The ankle of a walking exoskeleton is a universal joint. Its hardened pins swing slowly in the ears of two aluminium yokes, by up to 40°. Design the bearing between pin and ear.

- Pin: 16.04 mm, ground.
- Ear: 12 mm thick, bore 22 mm, with a recess 30.2 mm across and 1.5 mm deep in its outer face.
- Radial load: 4.6 kN at the joint's peak.
- End thrust goes through a separate washer into the ear's inner face. This part must not touch that washer.
- The pin ends flush with the ear's outer face.
- Grease at assembly, indoor use.
- 40 a year.

A rolling bearing would wear local marks under a slow swing, and there are only 3 mm of wall between pin and ear. A plain greased bush in phosphor bronze fits, and turning suits 40 a year.

It is 11.8 mm long in a 12 mm ear. The missing 0.2 mm keeps its inner end off the thrust washer, so the bush sees radial load only. At 4.6 kN the pressure is 4,600 / (16 x 11.8) = 24 MPa.

The outside is 22.04 mm, a press fit of 0.04 in the ear. Pressing closes the bore by about 0.02, so I turn it to 16.09 and expect 0.03 of running play.

A 30 mm flange fills the ear's recess. It stops the bush at the right depth when it is pressed in, which is what guarantees the 0.2 mm at the other end.

CAD program (FreeCAD, mm):

```python
"""Ankle yoke bush."""

import FreeCAD as App
import Part
from FreeCAD import Vector

TIGHT_PRESS = 0.04
UPPER_YOKE_SPAN = 76
UPPER_YOKE_GAP = 52
UPPER_YOKE_BORE = 22
BUSH_FLANGE = 30
FLANGE_T = 1.5
MAIN_TRUNNION_BORE = 16
MAIN_TRUNNION_PRESS = 0.04
TRUNNION_PLAY = 0.05
BUSH_SHORT = 0.2


def section(*corners):
    """Half section of a round piece from (diameter, z) or, with a chamfer, (diameter, z, chamfer)."""
    points = [Vector(c[0] / 2, 0, c[1]) for c in corners]
    rim = []
    for k, (point, corner) in enumerate(zip(points, corners)):
        near = (points[k - 1], points[(k + 1) % len(points)])
        rim += [point + (n - point).normalize() * corner[2] for n in near] if len(corner) > 2 else [point]
    return Part.Face(Part.makePolygon(rim + [rim[0]]))


bore = MAIN_TRUNNION_BORE + MAIN_TRUNNION_PRESS + TRUNNION_PLAY
outside = UPPER_YOKE_BORE + TIGHT_PRESS
length = (UPPER_YOKE_SPAN - UPPER_YOKE_GAP) / 2 - BUSH_SHORT

bush = section(
    (bore, 0, 0.3),
    (BUSH_FLANGE, 0),
    (BUSH_FLANGE, -FLANGE_T),
    (outside, -FLANGE_T),
    (outside, -length, 0.3),
    (bore, -length),
).revolve(Vector(0, 0, 0), Vector(0, 0, 1), 360)

result = bush
Part.show(result)
```
